In a rover's knee, a servo turns the lower link. The servo's spline must not carry the link's weight, so this piece does. Four a year.

z is along the knee axis, outward.
- Servo spline: 25 teeth, 5.9 mm over the tips, 5.4 at the roots, from z = 27.3 to 31.5. It needs some end float.
- Two bearings, 12 mm bore, with 14.9 mm inner rings, fill z = 29.9 to 39.9. The piece goes in from outside and must be held both ways.
- The stationary bearing boss is 26.5 mm across; the outer bearing's flange ends at z = 39.9.
- The lower link is plastic, 7.6 mm thick at the joint, with its outer face at z = 51. It comes off outward after one M3 screw and must go back at the same angle.
- Load: 19 N across the axis at z = 70.5, and 3.5 N m peak torque.

The piece is round apart from its spline, so I turn it from 7075-T6 bar and broach the socket. Bearing journal and socket are cut in one chucking; if they ran out, the servo's shaft would be bent at every turn. The socket is blind, and teeth right down to its floor would leave the chips no room. So a 5.45 mm pilot bore runs on to z = 34, 2 mm past the teeth, for a rotary broach.

The socket's teeth end at z = 32, which leaves the spline 0.5 mm of float and 3.5 mm of full engagement. Inside the pilot's 5.45 mm there is no contact, so the teeth bear over 0.225 mm of their height. At 3.5 N m they see about 3500 / 2.84 = 1232 N on 25 x 0.225 x 3.5 = 19.7 mm², or 63 MPa.

The 12 mm journal ends at a 14.5 mm shoulder that touches only the bearing's inner ring. A retaining ring in a groove holds the other side.

A 28 mm flange, 3 mm thick, seats the link. Four dowels on a 22 mm circle take the torque, 80 N each, and set the angle. Evenly spaced, they would also let the link go back a quarter or half turn out, so one sits 10 degrees, or 1.9 mm, further round the circle, and the two fit one way only. I ask the link's designer to move the matching hole too, from 315 to 325 degrees, counted counter-clockwise from the link's far end, seen from outside. A 6 mm nose passes through the link and ends at z = 50.9. The screw's washer squeezes the plastic by 0.1 mm and then stops on metal, so the plastic can't be crushed.

The part in build123d (millimetres):

```python
"""Knee hub. Slides on the servo's spline and drives the shin by four dowels. The washer squeezes the shin onto the flange by 0.1, and stops on the nose."""

from math import cos, radians, sin
from build123d import *

M3 = 3
M3_CORE = 2.5
LEAD_IN = 0.4
DOWEL_D = 3
DOWEL_TIGHT = DOWEL_D - 0.02
BRG_W = 5
BRG_FLANGE = 1.1
CLIP_GROOVE_W = 1.1
COVER_Z = 31
SPLINE_D = 5.9
SPLINE_ROOT_D = 5.4
SPLINE_TEETH = 25
SPLINE_H = 29
SPLINE_PLAY = 0.04
SPLINE_FLOAT = 0.5
SPLINE_PILOT_D = 5.45
SPLINE_PILOT_RUN = 2  # past the teeth, for the broach's chips
SERVO_Z = 2.5
SPLINE_END = SERVO_Z + SPLINE_H
KNEE_BRG_BORE = 12
KNEE_LAND = 14.5
KNEE_JOURNAL = KNEE_BRG_BORE + 0.01
KNEE_GROOVE_D = 11.5
KNEE_BRG_Z = (COVER_Z - BRG_FLANGE, COVER_Z - BRG_FLANGE + 2 * BRG_W)
KNEE_HUB_Z, KNEE_FLANGE_D, KNEE_FLANGE_Z, KNEE_PCD, KNEE_NOSE_D, KNEE_THREAD = (27.6, 50.9), 28, (40.4, 43.4), 22, 6, 9
CUT = Mode.SUBTRACT


def polar(r, angle):
    return r * cos(radians(angle)), r * sin(radians(angle))


def rod(d, z0, z1, mode=Mode.ADD):
    with Locations((0, 0, (z0 + z1) / 2)):
        Cylinder(d / 2, abs(z1 - z0), mode=mode)


def sink(d, mouth, z, out=1):
    """A 90 degree countersink from the hole d to the diameter mouth, in the face at z that looks along out."""
    depth = (mouth - d) / 2
    with Locations((0, 0, z - out * depth / 2)):
        Cone(*(d / 2, mouth / 2)[::out], depth, mode=CUT)


def lead_in(d, z, out=1):
    sink(d, d + 2 * LEAD_IN, z, out)


def section(points):
    """The half section of a round piece, from (diameter, z) corners."""
    with BuildSketch(Plane.XZ) as half:
        with BuildLine():
            Polyline([(d / 2, z) for d, z in points], close=True)
        make_face()
    return half.sketch


def clip_groove(d, z):
    """For a retaining ring that bears on the face at z."""
    revolve(section([(d, z), (d + 4, z), (d + 4, z - CLIP_GROOVE_W), (d, z - CLIP_GROOVE_W)]), Axis.Z, mode=CUT)


def spline_corners(play=0):
    return [polar(((SPLINE_D, SPLINE_ROOT_D)[k % 2] + play) / 2, 180 * k / SPLINE_TEETH) for k in range(2 * SPLINE_TEETH)]


C = 2 * LEAD_IN  # what a lead-in takes off a diameter


def turned(outline):
    revolve(section([(0, outline[0][1]), *outline, (0, outline[-1][1])]), Axis.Z)


KNEE_DOWELS = [polar(KNEE_PCD / 2, a) for a in (45, 135, 225, 325)]  # from the shin's far end; the last is 10 degrees off, so that the shin fits one way only
KNEE_HUB_INNER = [(KNEE_JOURNAL - C, KNEE_HUB_Z[0]), (KNEE_JOURNAL, KNEE_HUB_Z[0] + LEAD_IN), (KNEE_JOURNAL, KNEE_BRG_Z[1]), (KNEE_LAND, KNEE_BRG_Z[1]),
                  (KNEE_LAND, KNEE_FLANGE_Z[0]), (KNEE_FLANGE_D - C, KNEE_FLANGE_Z[0]), (KNEE_FLANGE_D, KNEE_FLANGE_Z[0] + LEAD_IN)]
KNEE_HUB_OUTER = [(KNEE_FLANGE_D, KNEE_FLANGE_Z[1] - LEAD_IN), (KNEE_FLANGE_D - C, KNEE_FLANGE_Z[1]), (KNEE_NOSE_D, KNEE_FLANGE_Z[1]),
                  (KNEE_NOSE_D, KNEE_HUB_Z[1] - LEAD_IN), (KNEE_NOSE_D - C, KNEE_HUB_Z[1])]
KNEE_SOCKET_END = SPLINE_END + SPLINE_FLOAT

with BuildPart() as part:
    turned(KNEE_HUB_INNER + KNEE_HUB_OUTER)
    clip_groove(KNEE_GROOVE_D, KNEE_BRG_Z[0])
    rod(M3_CORE, *KNEE_HUB_Z, CUT)
    rod(SPLINE_PILOT_D, KNEE_HUB_Z[0], KNEE_SOCKET_END + SPLINE_PILOT_RUN, CUT)
    rod(M3, KNEE_HUB_Z[1] - KNEE_THREAD, KNEE_HUB_Z[1], CUT)
    with Locations(*KNEE_DOWELS):
        rod(DOWEL_TIGHT, *KNEE_FLANGE_Z, CUT)
    with BuildSketch(Plane.XY.offset(KNEE_HUB_Z[0])):
        Polygon(*spline_corners(SPLINE_PLAY), align=None)
    extrude(amount=KNEE_SOCKET_END - KNEE_HUB_Z[0], mode=CUT)
    lead_in(SPLINE_ROOT_D, KNEE_HUB_Z[0], -1)

result = part.part
```
